Please design the rear half of the toy's twin wheel gearbox, 50,000 a year. It also carries the circuit board. Measure x from the centre plane, z from the floor and depth back from the split, which runs through all axes.

Each side has an axle at z 30 (3 mm, then 4 mm from x 44.5) with an 18.7 mm gear. Two 15.7 mm gears turn on 2 × 16 mm pins, ±0.5 mm long, at z 42 (gear x 36.5–44.5) and z 52.5 (x 32.5–40.5). The motors lie at z 62.5, fronts at x 29.4. They are 20.1 mm wide, 15.1 mm over the flats and 25 mm long.

The front half has 2.1 mm holes at (±12, 46) and (±37, 76.5). The board's face is 16 mm deep, with 2.9 mm holes at (±23, 33) and (±23, 47), and plugs are pushed on along its top edge. Below z 26, chassis windows allow x 29.2–46.8 and 12.4 mm of depth. Stall torque is 0.05 N m a wheel. The gears are greased.

The cover must close over two gear trains, hold two motors and carry a board. One ABS moulding does all three, and everything draws straight back from the split.

It is 12.2 mm deep with 1.8 mm walls. That leaves 10.4 mm inside, against 10.05 mm for half a motor and 9.3 mm for the largest gear's radius. Half-round seats in walls and ribs hold the axles, pins and motor cans. The pin seats are 16.6 mm long, so the longest pin still fits. Ribs stand 0.3 mm beside the step gears and keep them in line with their partners.

Two legs reach down to the axles, and a 1.8 mm web joins them. Four bosses on this web bring the board to its 16 mm, and two 3 mm posts behind its upper half take the push when a plug goes in. Four 2.9 mm holes take the screws into the front half.

CAD program (build123d, mm):

```python
"""Drive cover. x and z are the brief's; the split lies at y = 92, and depth runs from there toward +y."""

from math import copysign, radians, tan
from build123d import *

WALL, RIB = 1.8, 1.5
DRAFT = 1
PIN_DRAFT = 0.6
PLAY = 0.3  # between mouldings that move
PILOT = 2.1
CLEAR = 2.9
BOSS = 5.6
PIN_RUNS = 3.2
BARREL_D = 4
ARC = -1  # in place of a corner's radius: the outline runs through this point on an arc
TYRE_D = 60
AXLE = (92, TYRE_D / 2)
GEAR_PIN = 2
DRIVE_M, PINION_Z, STEP_Z, STEP_PINION_Z, AXLE_GEAR_Z = 0.5, 10, 30, 12, 36
LOWER_PIN_Z = AXLE[1] + DRIVE_M * (AXLE_GEAR_Z + STEP_PINION_Z) / 2
UPPER_PIN_Z = LOWER_PIN_Z + DRIVE_M * (STEP_Z + STEP_PINION_Z) / 2
MOTOR_Z = UPPER_PIN_Z + DRIVE_M * (STEP_Z + PINION_Z) / 2
DRIVE_IN, DRIVE_OUT, DRIVE_DEEP, DRIVE_TOP = 29.4, 46.6, 12.2, 72.3
UPPER_GEAR_X = 32.5
LOWER_GEAR_X = 36.5
STEP_L = 8
PIN_ROOM = 16.6
UPPER_PIN_X = 29.4
LOWER_PIN_X = 31
DRIVE_OUTLINE = [(0, DRIVE_TOP), (DRIVE_OUT, DRIVE_TOP, 3), (DRIVE_OUT, 18, 3), (DRIVE_IN, 18, 3), (DRIVE_IN, 52.7), (0, 52.7)]
DRIVE_SCREWS = [(12, 46), (37, 76.5)]
BOARD_Y = 108
BOARD_SCREWS = [(23, 33), (23, 47)]
FLOOR_TOP = 26
DC_MOTOR_D = 20.1  # can diameter of a 130 motor
DC_MOTOR_BOSS = 6.1  # boss round the shaft, diameter
CUT = Mode.SUBTRACT


def plane(axis, level):
    return {"x": Plane.YZ.offset(level), "y": Plane.XZ.offset(-level), "z": Plane.XY.offset(level)}[axis]


def rect(u0, u1, v0, v1, r=0):
    return [(u0, v0, r), (u1, v0, r), (u1, v1, r), (u0, v1, r)]


def flipped(outline):
    return [(-u, *rest) for u, *rest in outline[::-1]]


def whole(half):
    """A symmetric outline from its left half."""
    return half + flipped([corner for corner in half if corner[0]])


def sketch(axis, level, outline, inset=0):
    """The outline, drawn in by inset, with its corners rounded."""
    spots, radii = [Vector(*corner[:2]) for corner in outline], [(*corner, 0)[2] for corner in outline]
    sense = copysign(1, sum(a.cross(b).Z for a, b in zip(spots, spots[1:] + spots[:1])))
    corners, rounds = [], []
    for k, spot in enumerate(spots):
        into, out = (spot - spots[k - 1]).normalized(), (spots[(k + 1) % len(spots)] - spot).normalized()
        inward = Vector(0, 0, sense).cross(into + out) / ((into + out).length if radii[k] == ARC else 1 + into.dot(out))
        corners.append(spot + inward * inset)
        rounds.append(radii[k] - inset * copysign(1, sense * into.cross(out).Z) if radii[k] > 0 else 0)
    with BuildSketch(plane(axis, level)) as drawn:
        with BuildLine():
            for k, corner in enumerate(corners):
                if radii[k] == ARC:
                    ThreePointArc(corners[k - 1], corner, corners[(k + 1) % len(corners)])
                elif radii[k - 1] != ARC:
                    Line(corners[k - 1], corner)
        make_face()
        for corner, radius in zip(corners, rounds):
            if radius > 0.25:
                fillet(drawn.vertices().sort_by_distance(corner)[0], radius)
    return drawn.sketch


def drafted(face, axis, start, end, angle):
    """The face extruded from start to end, narrowing by the draft angle on its way."""
    way = Vector(*[copysign(axis == name, end - start) for name in "xyz"])
    solid = Solid.extrude(face.face(), way * abs(end - start))
    if not angle:
        return solid
    sides = [side for side in solid.faces() if abs(side.normal_at().dot(way)) < 0.5]
    return solid.draft(sides, Plane(face.face().center(), z_dir=way), angle)


def prism(axis, outline, start, end, inset=0, angle=DRAFT):
    return drafted(sketch(axis, start, outline, inset), axis, start, end, angle)


def pad(axis, outline, start, end, inset=0, angle=DRAFT, mode=Mode.ADD):
    add(prism(axis, outline, start, end, inset, angle), mode=mode)


def pocket(axis, outline, start, end, inset=0, angle=DRAFT):
    pad(axis, outline, start, end, inset, angle, CUT)


def cone(axis, spot, d, start, end, angle=PIN_DRAFT):
    base = plane(axis, start)
    way = Vector(*[copysign(axis == name, end - start) for name in "xyz"])
    foot, length = Plane(base.from_local_coords(spot), z_dir=way), abs(end - start)
    if not angle:
        return Solid.make_cylinder(d / 2, length, foot)
    return Solid.make_cone(d / 2, d / 2 - length * tan(radians(angle)), length, foot)


def bosses(axis, spots, d, start, end, angle=PIN_DRAFT, mode=Mode.ADD):
    add([cone(axis, spot, d, start, end, angle) for spot in spots], mode=mode)


def holes(axis, spots, d, start, end, angle=0):
    bosses(axis, spots, d, start, end, angle, CUT)


def both(spots):
    """The spots on the left side and their twins on the right."""
    return [(side * u, v) for u, v in spots for side in (1, -1)]


def screw_bosses(axis, spots, face, root, within=None):
    """Bosses from their free face back to the wall at root, cored down to it."""
    posts = [cone(axis, spot, BOSS, face, root + copysign(8 if within else 0.5, root - face), -PIN_DRAFT) for spot in spots]
    add([post & within for post in posts] if within else posts)
    holes(axis, spots, PILOT, face, root, PIN_DRAFT)


def slab(axis, outline, start, end, inset=0):
    """A straight prism: a profile that trims a drafted one, or a detail too low to need draft."""
    return prism(axis, outline, start, end, inset, 0)


def twins(*solids):
    return [one for solid in solids for one in (solid, solid.mirror(Plane.YZ))]


def drive_half(way):
    """Half of the gearbox of both wheels; the split lies through all axes."""
    split, outline = AXLE[0], whole(DRIVE_OUTLINE)
    floor = split + way * (DRIVE_DEEP - WALL)
    rib = lambda x0, x1, z0, z1: prism("y", rect(x0, x1, z0, z1), split, floor + way * 0.5, angle=-PIN_DRAFT)
    pad("y", outline, split, split + way * DRIVE_DEEP, angle=PIN_DRAFT)
    pocket("y", outline, split, floor, WALL, PIN_DRAFT)
    add(twins(rib(DRIVE_IN + 0.15, DRIVE_IN + WALL, 53.5, DRIVE_TOP - 1),  # carries the motor's boss
              rib(DRIVE_IN + 1, LOWER_GEAR_X - PLAY, LOWER_PIN_Z - 1.8, LOWER_PIN_Z + 1.8),  # spacers of the step gears
              rib(UPPER_GEAR_X + STEP_L + PLAY, DRIVE_OUT - 1, UPPER_PIN_Z - 1.7, UPPER_PIN_Z + 1.7),
              rib(DRIVE_IN + 1, UPPER_GEAR_X - PLAY, UPPER_PIN_Z - 1.7, UPPER_PIN_Z + 1.7),
              rib(2.8, 4.1, 53.5, MOTOR_Z - 3.6), rib(2.8, 4.1, MOTOR_Z + 3.6, DRIVE_TOP - 1),  # stops behind the motor
              *[rib(x, x + RIB, 53.5, DRIVE_TOP - 1) for x in (11, 23)]))
    caps = [(DRIVE_OUT - 1, LOWER_PIN_X + PIN_ROOM + 1, LOWER_PIN_Z), (DRIVE_OUT - 1, DRIVE_OUT + 1, UPPER_PIN_Z), (UPPER_PIN_X - 1, DRIVE_IN + 1, UPPER_PIN_Z)]  # over the pins' ends
    add(twins(*[prism("y", rect(x0, x1, z - 2.4, z + 1.9), split, split + way * 2.6) for x0, x1, z in caps]))
    add(slab("y", rect(-DRIVE_IN - 1, DRIVE_IN + 1, FLOOR_TOP, 53.5), split, split + way * WALL))
    add(twins(slab("y", rect(DRIVE_SCREWS[1][0] - 4, DRIVE_SCREWS[1][0] + 4, DRIVE_TOP - 1, DRIVE_SCREWS[1][1] + 4, 1), split, split + way * WALL)))
    can = cone("x", (split, MOTOR_Z), DC_MOTOR_D + 0.1, 8, 27, 0) & slab("x", rect(split - 20, split + 20, MOTOR_Z - 7.65, MOTOR_Z + 7.65), 0, 30)
    pins = [cone("x", (split, z), GEAR_PIN, x, x + PIN_ROOM, 0) for x, z in ((LOWER_PIN_X, LOWER_PIN_Z), (UPPER_PIN_X, UPPER_PIN_Z))]
    add(twins(can, *pins, cone("x", (split, MOTOR_Z), DC_MOTOR_BOSS + 0.1, 28, 32, 0), cone("x", AXLE, PIN_RUNS, 27, 35, 0), cone("x", AXLE, BARREL_D + 0.2, 40, 50, 0)), mode=CUT)
    add(slab("z", rect(-2.5, 2.5, split - 2.8, split + 2.8), DRIVE_TOP - 3, DRIVE_TOP + 1), mode=CUT)  # the motors' leads


with BuildPart() as cover:
    drive_half(1)
    holes("y", both(DRIVE_SCREWS), CLEAR, AXLE[0], AXLE[0] + WALL)
    screw_bosses("y", both(BOARD_SCREWS), BOARD_Y, AXLE[0] + WALL)
    bosses("y", both([(27, 62)]), 3, AXLE[0] + DRIVE_DEEP - 0.5, BOARD_Y)  # rests under the board's plugs

result = cover.part
```
